The user turns a grater's drum by this arm, which also forms the bearing at that end of the drum.

Measured along the drum axis from the drum's middle:
- Drum shell: ends at 20.5 mm, 39.2 mm outside, 38.4 mm inside; butt welded to this piece.
- Bearing: a wire hook from 21.25 to 25.75 mm, with a 20.3 mm radius. Radial play 0.3 mm, float toward the hook 0.4 mm.
- Shreds must be able to leave through this end too.
- Knob: on a pin with a 4.1 mm riveted tail, parallel to the drum axis, 70 to 80 mm from it. The knob is 32.5 mm long and points away from the drum.
- Push on the knob: up to 25 N.
- The other hand holds the handle beside the arm's path, so edges must be smooth.
- Dishwasher daily. 200,000 a year.

Making arm and bearing from one sheet saves a joint in the torque path. The piece is pressed from 1.2 mm 304. A cup is drawn first, its bottom is pierced, and the rest is flanged into a seamless collar, 40 mm outside and 37.6 mm inside, which runs in the hook and butts on the shell. Flanged straight from flat sheet, the collar would start from a hole of about 24 mm, whose pierced edge would have to stretch by some 60% and could split. The centre stays open for shreds.

Round the collar is a ring 49 mm across, whose edge stands 0.4 mm from the hook as the end stop.

The pin's hole is 76 mm from the axis, so 25 N gives 1.9 N·m. The arm tapers from 24 to 13 mm, as the bending moment falls toward the tip. A rim turned 3 mm toward the drum runs round the whole outline. With a shallow pressed panel, it stiffens the arm. Its cut edge faces the hand on the handle, so it must be deburred and polished. The arm also leans outward by 4.5°, which carries the tip 3.6 mm further from the hand on the handle.

The part in FreeCAD (millimetres):

```python
"""Crank arm.

Z is the drum's axis and points toward the drum; Z = 0 is the ring's outer face, 29.15 mm from the drum's middle.
"""

import FreeCAD as App
import Part
from FreeCAD import Vector
from math import atan, cos, radians, sin, sqrt, tan

DRUM_R = 20
SHELL_L = 41
END_PLAY = 0.4
FLANGE_R = 24.5
DRAW_R = 1.2
CRANK_T, CRANK_RIM, CRANK_R, TIP_R = 1.2, 3, 76, 8.5
ARM_FROM, ARM_TO, ARM_ROOT_W, ARM_TIP_W, ARM_LEAN, ARM_BEND_R = 23, 68.5, 24, 13, 4.5, 6
ROOT_BLEND, TIP_BLEND = 20, 2
PANEL_FROM, PANEL_TO, PANEL_ROOT_W, PANEL_TIP_W, PANEL_R, PANEL_DEPTH = 1.5, 44, 17.5, 5.5, 2.4, 0.8
PIN_HOLE = 4.1
WIRE_D = 4.5
HOOK_Y = 23.5

RIM_Y = HOOK_Y + WIRE_D / 2 + END_PLAY
HUB_L = RIM_Y + CRANK_RIM - SHELL_L / 2
ARM_STEP = (ARM_TO - ARM_FROM) * tan(radians(ARM_LEAN))


def crank_plan(inset):
    """The outline of the crank, seen from above."""
    taper = (ARM_ROOT_W - ARM_TIP_W) / 2 / (ARM_TO - ARM_FROM)
    near = ARM_ROOT_W / 2 + taper * ARM_FROM
    angle = atan(taper)
    along, out = Vector(cos(angle), -sin(angle), 0), Vector(sin(angle), cos(angle), 0)
    flank = near * cos(angle)
    tip = Vector(CRANK_R, 0, 0)

    # centres of the blends
    root_out = flank + ROOT_BLEND
    root_c = out * root_out + along * sqrt((FLANGE_R + ROOT_BLEND) ** 2 - root_out**2)
    tip_out = flank + TIP_BLEND - tip.dot(out)
    tip_c = tip + out * tip_out - along * sqrt((TIP_R + TIP_BLEND) ** 2 - tip_out**2)

    root_r, tip_r = ROOT_BLEND + inset, TIP_BLEND + inset
    ring_end = root_c * ((FLANGE_R - inset) / (FLANGE_R + ROOT_BLEND))
    arm_start = root_c - out * root_r
    arm_end = tip_c - out * tip_r
    tip_end = tip + (tip_c - tip) * ((TIP_R - inset) / (TIP_R + TIP_BLEND))
    root_mid = root_c + (ring_end + arm_start - root_c * 2).normalize() * root_r
    tip_mid = tip_c + (arm_end + tip_end - tip_c * 2).normalize() * tip_r

    left = [ring_end, root_mid, arm_start, arm_end, tip_mid, tip_end]
    right = [Vector(p.x, -p.y, 0) for p in left]
    tip_top = Vector(CRANK_R + TIP_R - inset, 0, 0)
    ring_top = Vector(inset - FLANGE_R, 0, 0)

    # once around: right side, tip, left side, ring
    edges = []
    for p, top in ((right, tip_top), (left[::-1], ring_top)):
        edges += [
            Part.Arc(p[0], p[1], p[2]).toShape(),
            Part.LineSegment(p[2], p[3]).toShape(),
            Part.Arc(p[3], p[4], p[5]).toShape(),
            Part.Arc(p[5], top, Vector(p[5].x, -p[5].y, 0)).toShape(),
        ]
    return Part.Wire(edges)


def over_crank(level):
    """All that lies higher than a level over the crank's outer face, which leans away between ring and tip."""
    lean = radians(ARM_LEAN)
    half = tan(lean / 2)
    root_x, tip_x = ARM_FROM + level * half, ARM_TO + level * half
    root_r, tip_r = ARM_BEND_R + level, ARM_BEND_R - level
    root_t, tip_t = root_r * half, tip_r * half
    low = level - ARM_STEP

    def at(x, z):
        return Vector(x, -2 * FLANGE_R, z)

    root_a = at(root_x - root_t, level)
    root_m = root_a + Vector(root_r * sin(lean / 2), 0, root_r * (cos(lean / 2) - 1))
    root_b = at(root_x + root_t * cos(lean), level - root_t * sin(lean))
    tip_a = at(tip_x - tip_t * cos(lean), low + tip_t * sin(lean))
    tip_b = at(tip_x + tip_t, low)
    tip_m = tip_b + Vector(-tip_r * sin(lean / 2), 0, tip_r * (1 - cos(lean / 2)))
    start = at(-2 * FLANGE_R, level)
    end = at(CRANK_R + 2 * TIP_R, low)
    end_top = at(CRANK_R + 2 * TIP_R, 25)
    start_top = at(-2 * FLANGE_R, 25)
    profile = Part.Wire(
        [
            Part.LineSegment(start, root_a).toShape(),
            Part.Arc(root_a, root_m, root_b).toShape(),
            Part.LineSegment(root_b, tip_a).toShape(),
            Part.Arc(tip_a, tip_m, tip_b).toShape(),
            Part.LineSegment(tip_b, end).toShape(),
            Part.LineSegment(end, end_top).toShape(),
            Part.LineSegment(end_top, start_top).toShape(),
            Part.LineSegment(start_top, start).toShape(),
        ]
    )
    return Part.Face(profile).extrude(Vector(0, 4 * FLANGE_R, 0))


def crank_panel(level):
    """The panel with sloping sides that stands out under the arm."""
    corners = [
        Vector(PANEL_FROM, -PANEL_ROOT_W / 2, 0),
        Vector(PANEL_TO, -PANEL_TIP_W / 2, 0),
        Vector(PANEL_TO, PANEL_TIP_W / 2, 0),
        Vector(PANEL_FROM, PANEL_ROOT_W / 2, 0),
    ]
    # the corner centres span the core; offsets from it have round corners
    core = Part.Face(Part.makePolygon(corners + corners[:1])).makeOffset2D(-PANEL_R)
    outline = core.makeOffset2D(PANEL_R).Wires[0]
    end = core.makeOffset2D(PANEL_R - PANEL_DEPTH * tan(radians(55))).Wires[0]
    end = end.translated(Vector(0, 0, -PANEL_DEPTH))
    panel = Part.makeLoft([outline, end], True, True)
    panel = panel.translated(Vector(0, 0, level))
    panel = panel.rotated(Vector(0, 0, 0), Vector(0, 1, 0), ARM_LEAN)
    return panel.translated(Vector(ARM_FROM, 0, 0))


def crank_form(depth):
    """All that lies over a layer of the crank arm, so deep under its hollow face."""
    level = CRANK_T - depth
    bottom = Vector(0, 0, -2 * HUB_L)
    form = Part.Face(crank_plan(level)).extrude(Vector(0, 0, 4 * HUB_L)).translated(bottom)
    form = form.cut(Part.makeCylinder(DRUM_R - depth, 4 * HUB_L, bottom))
    form = form.common(over_crank(level))
    # round the underside's borders, but not the bend lines across the arm
    underside = [f for f in form.Faces if f.CenterOfMass.z < CRANK_RIM]
    borders = [e for f in underside for e in f.Edges if e.BoundBox.XLength > 0.01]
    form = form.makeFillet(DRAW_R + depth, borders)
    return form.fuse(crank_panel(level))


# heights of rim and collar
collar = Part.makeCylinder(DRUM_R + DRAW_R, 2 * HUB_L, Vector(0, 0, -HUB_L))
heights = over_crank(CRANK_RIM).cut(collar)

pin_hole = Part.makeCylinder(PIN_HOLE / 2, 2 * HUB_L, Vector(CRANK_R, 0, -HUB_L))

result = crank_form(CRANK_T).cut(crank_form(0)).cut(heights).cut(pin_hole).removeSplitter()
Part.show(result)
```
